We need the piece that closes a servo motor's rear, fixes its rear bearing and carries the encoder. Datum: the 60 mm square body's rear face; + is toward the shaft end. Angles run anticlockwise from the right, seen from there.

- Body: bore 55.3 H7; corners recessed to 20.3 from both centre lines, the way for a key to the M4 mounting screws at the front, to be kept open; M3 threads at (−26.5, 16.3) for this piece and (−16.3, 26.5) for the cover's screws, both every quarter turn.
- Bearing 28 × 8, +6.5 to −1.5, outer ring bonded: 158 N rearward, 92 N radial. An 8 mm shaft tail passes.
- Live forks at the top, radius 18 to 24, end at +4; keep 1.5 clear.
- Earth lug: seat +0.5, M3 screw at radius 19.4, 40°; 2.3 mm locating hole at 58°.
- Encoder base: 42 across, seat −4.4, M2 screws at radius 18.3, 0° and 180°.
- Cover: bore 47.2, front face −3.5.
- O-rings 53.5 × 1 (body), 44.5 × 1.5 (cover).

50,000 a year.

Most of this shape is pockets, bosses and rings around one axis, so it is die-cast in A380 and turned at its fits, joint faces and grooves. Bearing seat and body spigot come from one chucking.

The bearing's outer ring stands on a floor that is relieved by 0.7 mm inside 24 mm diameter, so the floor takes the 158 N push without rubbing on the turning inner ring. A channel round the 32 mm boss gives the live forks their air.

Bosses rise from the channel to +0.5 mm. One carries the earth screw and a 2.2 mm pip that stops the lug turning. The other two give the M2 holes 4.9 mm of thread, where the bare floor has only 2.2 mm.

At the rear, one ring does two jobs: its 42 mm bore centres the encoder base and its outside carries the cover. It is about 2.5 mm thick, and 1.4 mm remains under the O-ring's groove.

The model, in build123d:

```python
"""Rear bracket.

z runs toward the shaft end. The brief's datum, the body's rear face, lies at z = -73.
"""

import math
from build123d import *

FRAME = 60
HALF = FRAME / 2
RECESS = 20.3                       # corner recesses, which let a key reach the mounting screws
COVE_R, LOBE_R = 6, 2.5             # the cove clears the head of an M4 socket screw
HOUSING_BACK = -73
BRACKET_BACK = -76.5
TIE = (-26.5, 16.3)                 # this bracket's screws, repeated every quarter turn
COVER_TIE = (-TIE[1], -TIE[0])      # the cover's screws lie in the other four lobes
TIE_CLEAR = 3.4
LEAD_IN = 0.4
SPIGOT_PLAY = 0.03                  # H7 on g6
STOCK = 0.5                         # machining stock on the die castings
DIE_DRAFT, CORE_DRAFT = 2, 4
REAR_REGISTER = 55.3
REAR_BEARING, REAR_BEARING_Z = (12, 28, 8), -66.5
REAR_FLOOR_Z = REAR_BEARING_Z - REAR_BEARING[2]
BONDED_PLAY = 0.02
RELIEF_D, RELIEF_DEPTH = 24, 0.7    # the bracket's floor touches the outer ring only
REAR_RING = (53.5, 1, -71.6, 1.3)
COVER_RING = (44.5, 1.5, -78.6, 2)
SQUEEZE = 0.2
REAR_SPIGOT_Z, REAR_BOSS_D = -70, 32
REAR_SPIGOT_BORE = 50.6             # stays 1.5 from the phase terminals
CHANNEL_Z, CHANNEL_D = -75.2, 45
DECK_Z, DECK_D, DECK_HOLE = -77.4, 42, 9                       # seat of the encoder
COVER_SPIGOT_D, COVER_SPIGOT_Z = 47.2, -80.5
PAD_Z, PAD_D = -72.5, 6.6           # tapped bosses in the channel
EARTH_R, EARTH_ANGLE, EARTH_D = 19.4, 40, 3
PIP_ANGLE, PIP_D, PIP_H = 58, 2.2, 1                           # keeps the earth lug from turning
POST_R = 18.3
BASE_SCREW_ANGLES = (0, 180)
SMALL_D = 2
COVER_PLAY = 0.25


def polar(radius, angle):
    return radius * math.cos(math.radians(angle)), radius * math.sin(math.radians(angle))


def spun(points, angle):
    """Points (x, y, ...) turned about the axis."""
    c, s = polar(1, angle)
    return [(x * c - y * s, x * s + y * c, *rest) for x, y, *rest in points]


def around(points, count=4):
    return [p for k in range(count) for p in spun(points, 360 * k / count)]


def outline(points, plane=Plane.XY):
    """A closed sketch through corners (x, y) or (x, y, radius)."""
    with BuildSketch(plane) as sketch:
        with BuildLine():
            FilletPolyline(*[p[:2] for p in points], radius=[p[2] if len(p) > 2 else 0 for p in points], close=True)
        make_face()
    return sketch.sketch


def turned(points):
    """A half section (r, z) for revolving."""
    return outline(points, Plane.XZ)


def level(z):
    return Plane.XY.offset(z)


def gland(ring):
    """An O-ring's groove: bottom diameter, front and back."""
    bore, cord, z, width = ring
    return bore + SQUEEZE * cord, z + width / 2, z - width / 2


def groove(ring):
    d, front, back = gland(ring)
    return turned([(d / 2, front), (d / 2 + 1.5, front), (d / 2 + 1.5, back), (d / 2, back)])


DOWN = (0, 0, -1)
TIES, COVER_TIES = around([TIE]), around([COVER_TIE])
BASE_SCREWS = [polar(POST_R, a) for a in BASE_SCREW_ANGLES]
EARTH_AT, PIP_AT = polar(EARTH_R, EARTH_ANGLE), polar(EARTH_R, PIP_ANGLE)
CORNER = [(HALF, RECESS, LOBE_R), (RECESS, RECESS, COVE_R), (RECESS, HALF, LOBE_R)]
RELIEF_Z = REAR_FLOOR_Z - RELIEF_DEPTH


def earth_pad(width):
    """An oblong round the earth screw and the pip."""
    with BuildSketch() as pad:
        SlotCenterPoint(((EARTH_AT[0] + PIP_AT[0]) / 2, (EARTH_AT[1] + PIP_AT[1]) / 2), EARTH_AT, width)
    return pad.sketch


def bracket_casting():
    boss, well, seat = REAR_BOSS_D / 2, REAR_SPIGOT_BORE / 2, REAR_BEARING[1] / 2 - STOCK
    spigot, ring, hole = REAR_REGISTER / 2 + STOCK, COVER_SPIGOT_D / 2 + STOCK, DECK_HOLE / 2 - STOCK
    front, back = HOUSING_BACK + STOCK, BRACKET_BACK - STOCK
    with BuildPart() as casting:
        extrude(outline(around(CORNER), level(front)), amount=front - back, dir=DOWN, taper=DIE_DRAFT)
        revolve(turned([(0, REAR_BEARING_Z), (boss, REAR_BEARING_Z, 0.5), (boss + 0.2, REAR_SPIGOT_Z), (spigot - 0.15, REAR_SPIGOT_Z), (spigot, front),
                        (ring, back), (ring - 0.2, COVER_SPIGOT_Z), (0, COVER_SPIGOT_Z)]), Axis.Z)
        # channel for the forks, with the bosses of the earth lug and the encoder's screws
        revolve(turned([(boss + 0.2, REAR_SPIGOT_Z), (boss + 0.55, CHANNEL_Z, 1), (CHANNEL_D / 2, CHANNEL_Z, 1), (well - 0.25, HOUSING_BACK, 1),
                        (well, REAR_SPIGOT_Z)]), Axis.Z, mode=Mode.SUBTRACT)
        with BuildSketch(level(CHANNEL_Z - 0.5)):
            with Locations(*BASE_SCREWS):
                Circle(PAD_D / 2)
            add(earth_pad(PAD_D + 0.4))
        extrude(amount=PAD_Z - CHANNEL_Z + 0.5, taper=CORE_DRAFT)
        with BuildSketch(level(PAD_Z)):
            with Locations(PIP_AT):
                Circle(PIP_D / 2)
        extrude(amount=PIP_H, taper=2 * CORE_DRAFT)
        # cored bearing seat and encoder seat
        revolve(turned([(0, REAR_BEARING_Z), (seat + 0.25, REAR_BEARING_Z), (seat - 0.25, REAR_FLOOR_Z + STOCK, 0.8), (RELIEF_D / 2 - STOCK, REAR_FLOOR_Z + STOCK),
                        (RELIEF_D / 2 - STOCK - RELIEF_DEPTH, RELIEF_Z + STOCK), (hole + 0.15, RELIEF_Z + STOCK),
                        (hole - 0.15, DECK_Z - STOCK), (DECK_D / 2 - STOCK - 0.1, DECK_Z - STOCK, 0.8), (DECK_D / 2 - STOCK + 0.15, COVER_SPIGOT_Z),
                        (0, COVER_SPIGOT_Z)]), Axis.Z, mode=Mode.SUBTRACT)
    return casting.part


REAR_SEAT_R = (REAR_BEARING[1] + BONDED_PLAY) / 2
BRACKET_SPIGOT = [((REAR_REGISTER - SPIGOT_PLAY) / 2 - LEAD_IN, REAR_SPIGOT_Z), ((REAR_REGISTER - SPIGOT_PLAY) / 2, REAR_SPIGOT_Z - LEAD_IN),
                  ((REAR_REGISTER - SPIGOT_PLAY) / 2, HOUSING_BACK), (FRAME * 0.65, HOUSING_BACK)]
BRACKET_RING = [((COVER_SPIGOT_D - COVER_PLAY) / 2 - LEAD_IN, COVER_SPIGOT_Z), ((COVER_SPIGOT_D - COVER_PLAY) / 2, COVER_SPIGOT_Z + LEAD_IN),
                ((COVER_SPIGOT_D - COVER_PLAY) / 2, BRACKET_BACK), (FRAME * 0.65, BRACKET_BACK)]
BRACKET_BORE = [(REAR_SEAT_R + LEAD_IN, REAR_BEARING_Z), (REAR_SEAT_R, REAR_BEARING_Z - LEAD_IN), (REAR_SEAT_R, REAR_FLOOR_Z),
                (RELIEF_D / 2, REAR_FLOOR_Z), (RELIEF_D / 2 - RELIEF_DEPTH, RELIEF_Z), (DECK_HOLE / 2, RELIEF_Z)]
BRACKET_DECK = [(DECK_D / 2 + LEAD_IN, COVER_SPIGOT_Z), (DECK_D / 2, COVER_SPIGOT_Z + LEAD_IN), (DECK_D / 2, DECK_Z), (DECK_HOLE / 2, DECK_Z)]

with BuildPart() as bracket:
    add(bracket_casting())
    revolve(turned([*BRACKET_SPIGOT, (BRACKET_SPIGOT[-1][0], REAR_SPIGOT_Z)]), Axis.Z, mode=Mode.SUBTRACT)
    revolve(turned([*BRACKET_RING, (BRACKET_RING[-1][0], COVER_SPIGOT_Z)]), Axis.Z, mode=Mode.SUBTRACT)
    revolve(turned([(0, REAR_BEARING_Z), *BRACKET_BORE, *BRACKET_DECK[::-1], (0, COVER_SPIGOT_Z)]), Axis.Z, mode=Mode.SUBTRACT)
    for ring in (REAR_RING, COVER_RING):
        revolve(groove(ring), Axis.Z, mode=Mode.SUBTRACT)
    with BuildSketch(level(PAD_Z)):
        with Locations(*TIES, *COVER_TIES):
            Circle(TIE_CLEAR / 2)
        with Locations(*BASE_SCREWS):
            Circle(SMALL_D / 2)
        with Locations(EARTH_AT):
            Circle(EARTH_D / 2)
    extrude(amount=DECK_Z - PAD_Z, mode=Mode.SUBTRACT)

result = bracket.part
```
